One piece should tidy up the tail of a small quadcopter. Datum: y forward from the aircraft's centre, z up from the deck, which ends at y -105. The roof is at z 27 and ends at y -97.5.

- It holds by grip on two 6 mm posts at (±10, -93).
- Video antenna jack: 1/4-36 thread, 8 mm hexagon behind the wall, centre at y -104.5, z 23.35, leaning back 35°. The hexagon must not turn. Its cable comes from the front.
- Battery plug: flange 27.5 × 8.3 × 3 mm under the roof at y -83.2. It must wait there while the roof is off. A cap 13.6 mm wide hangs below it. Its two screws, 21 mm apart, come down through the roof and end level with the flange's underside.
- Dipole: 50 mm long, 4 mm thick, across the deck at y -101.2, with a feed point 8.1 mm wide on the front of its middle, not to fall out.
- Optional satellite receiver, 18 mm square, facing up, with a way for its wires.

The parts weigh little, but the antenna gets knocked. 2,000 a year.

Tunnel and groove open downward and would leave a mould freely, but the jack's leaning hole and the wire way would need a slide each, too much for 2,000 a year. So it is printed in PETG, standing on its flat base.

Each post runs in a 6.3 mm sleeve with three ribs that leave 5.92 mm, so the ribs crush and grip. The body is as high as the roof, 27 mm, and can't lift.

The jack sits in a 2.5 mm wall sloped at 35°. Behind it an 8.4 mm wide tunnel brings the cable and traps the 8 mm hexagon, which is 9.2 mm over its corners.

Two brackets in front cradle the plug's flange; their undersides slope at 45° to print without support. The dipole lies in a groove in the base, and the deck shuts it in. The groove is open at both ends, but the feed point sits between the tunnel's walls, so the dipole can't slide out.

The receiver's seat is about 1.8 mm deep between rims, with a wire way into the tunnel. Pockets below it save weight. A very hard knock may still crack PETG.

The part in build123d (millimetres):

```python
"""Tail mount. Sleeved on the tail standoffs; carries the SMA jack, cradles the XT60, shuts the dipole in, and has a seat for a satellite receiver. z from the deck."""

import math
from build123d import *

PLATE_T = 3
ARM_T = 5
M3_HOLE = 3.2
BUTTON_HEAD = 1.65  # the aircraft stands on the screw heads
SHORT_POST = 27
Z_BOTTOM = BUTTON_HEAD
Z_ARM = Z_BOTTOM + PLATE_T
Z_MIDDLE = Z_ARM + ARM_T
Z_DECK = Z_MIDDLE + PLATE_T
SIDES = (-1, 1)
TAIL_POST_X = 10
TAIL_POST_Y = -93
TAIL_POSTS = [(s * TAIL_POST_X, TAIL_POST_Y) for s in SIDES]
XT_Y = -83.2
XT_L = 8.3
XT_SCREWS = 21
XT_FLANGE = 3
XT_PLAY = 0.2
XT_FLANGE_W = 27.5
XT_CAP_W = 13.6
CRADLE_FRONT, CRADLE_FLOOR = -81, 1  # two brackets of the tail mount hold the plug ready for the top plate, which thus carries no wire
TAIL_W, TAIL_FRONT, TAIL_END, TAIL_END_H, TAIL_RIM, TAIL_SEAT = 30, -88.2, -133.5, 13, 2.5, 2
TAIL_TUNNEL, TAIL_WALL, SLEEVE_BORE = 8.4, 2.5, 6.3  # the pigtail's tunnel keeps the jack's hexagon from turning
CRUSH_RIBS, CRUSH_W, CRUSH_BORE = 3, 1.2, 5.92  # ribs in each sleeve grip the standoff
WIRE_WAY = (6, 2)  # from the tunnel to the satellite receiver's seat
SMA_Y = -104.5
SMA_Z = 36
SMA_LEAN = 35
SMA_HOLE = 6.6
DIPOLE_Y = -101.2
DIPOLE_HUB_D = 4
DIPOLE_PLAY = 0.15
UP = (Align.CENTER, Align.CENTER, Align.MIN)
SMA_FACE = Plane((0, SMA_Y, SMA_Z), (1, 0, 0), (0, -math.sin(math.radians(SMA_LEAN)), math.cos(math.radians(SMA_LEAN))))

face = Plane(SMA_FACE.origin - Vector(0, 0, Z_DECK), SMA_FACE.x_dir, SMA_FACE.z_dir)
slope, high, ledge = math.tan(math.radians(SMA_LEAN)), SHORT_POST, SHORT_POST - XT_FLANGE
crest, knee = SMA_Y + (high - face.origin.Z) / slope, (SMA_Y - 6, face.origin.Z - 6 * slope)
roof = lambda y: face.origin.Z + (y - SMA_Y) * slope - TAIL_WALL / math.cos(math.radians(SMA_LEAN))
groove, back = DIPOLE_HUB_D / 2 + DIPOLE_PLAY, knee[0] + 1.5
with BuildPart() as mount:
    with BuildSketch(Plane.YZ):
        Polygon((TAIL_FRONT, 0), (TAIL_FRONT, high), (crest, high), knee, (TAIL_END, TAIL_END_H), (TAIL_END, 0), align=None)
    extrude(amount=TAIL_W / 2, both=True)
    with BuildSketch():
        with Locations((0, (TAIL_FRONT + TAIL_END) / 2)):
            RectangleRounded(TAIL_W, TAIL_FRONT - TAIL_END, 1.5)
    extrude(amount=SHORT_POST, mode=Mode.INTERSECT)
    with BuildSketch(Plane.YZ):  # the cradle, sloped below so that it prints without support
        Polygon((TAIL_FRONT - 2, high), (TAIL_FRONT - 2, ledge - CRADLE_FLOOR + TAIL_FRONT - 2 - CRADLE_FRONT), (CRADLE_FRONT, ledge - CRADLE_FLOOR), (CRADLE_FRONT, high), align=None)
    extrude(amount=TAIL_W / 2, both=True)
    with BuildSketch(Plane.XY.offset(ledge)), Locations((0, XT_Y)):
        SlotOverall(XT_FLANGE_W + 2 * XT_PLAY, XT_L + 2 * XT_PLAY)
    extrude(amount=XT_FLANGE, mode=Mode.SUBTRACT)
    with Locations((0, XT_Y, ledge)), GridLocations(XT_SCREWS, 0, 2, 1):  # room for the screws' tips
        Hole(M3_HOLE / 2, CRADLE_FLOOR)
    with Locations((0, TAIL_FRONT, 0)):
        Box(XT_CAP_W + 1, 2 * XT_L, high, align=(Align.CENTER, Align.MIN, Align.MIN), mode=Mode.SUBTRACT)
    with BuildSketch(Plane.YZ):  # the seat between its rims
        Polygon((knee[0] - 1, knee[1]), (knee[0] - 1, knee[1] - TAIL_SEAT), (TAIL_END + TAIL_RIM + 1, TAIL_END_H + 1 - TAIL_SEAT), (TAIL_END + TAIL_RIM + 1, knee[1]), align=None)
    extrude(amount=TAIL_W / 2 - TAIL_RIM, both=True, mode=Mode.SUBTRACT)
    with BuildSketch(Plane.YZ):  # tunnel under the jack
        Polygon((TAIL_FRONT, 0), (TAIL_FRONT, high - 2), (crest + 1.5, high - 2), (crest, roof(crest)), (back, roof(back)), (back, 0), align=None)
    extrude(amount=TAIL_TUNNEL / 2, both=True, mode=Mode.SUBTRACT)
    with BuildSketch(Plane.YZ):  # groove for the dipole
        with Locations((DIPOLE_Y, 0)):
            Polygon((-groove, 0), (groove, 0), (groove, 1.5 * groove), (0.5 * groove, 2 * groove), (-0.5 * groove, 2 * groove), (-groove, 1.5 * groove), align=None)
    extrude(amount=TAIL_W, both=True, mode=Mode.SUBTRACT)
    with BuildSketch():  # ribbed pockets from below save weight
        with Locations((0, (knee[0] + TAIL_END) / 2)), GridLocations(9.2, 0, 3, 1):
            RectangleRounded(7.6, knee[0] - TAIL_END - 4, 1)
    extrude(amount=TAIL_END_H - TAIL_SEAT - 1.2, mode=Mode.SUBTRACT)
    with Locations((0, knee[0] - 1, knee[1] - TAIL_SEAT - WIRE_WAY[1] - 1)):
        Box(WIRE_WAY[0], WIRE_WAY[0], WIRE_WAY[1], align=UP, mode=Mode.SUBTRACT)
        Box(WIRE_WAY[0], WIRE_WAY[0] / 2, high, align=(Align.CENTER, Align.MAX, Align.MIN), mode=Mode.SUBTRACT)
    with BuildSketch(), Locations(*TAIL_POSTS):
        Circle(SLEEVE_BORE / 2)
        with PolarLocations(SLEEVE_BORE / 2, CRUSH_RIBS, 90):
            Rectangle(CRUSH_W, CRUSH_W, mode=Mode.SUBTRACT)
        Circle(CRUSH_BORE / 2)
    extrude(amount=high, mode=Mode.SUBTRACT)
    with Locations(face):
        Cylinder(SMA_HOLE / 2, 2 * TAIL_WALL + 1, mode=Mode.SUBTRACT)

result = mount.part
```
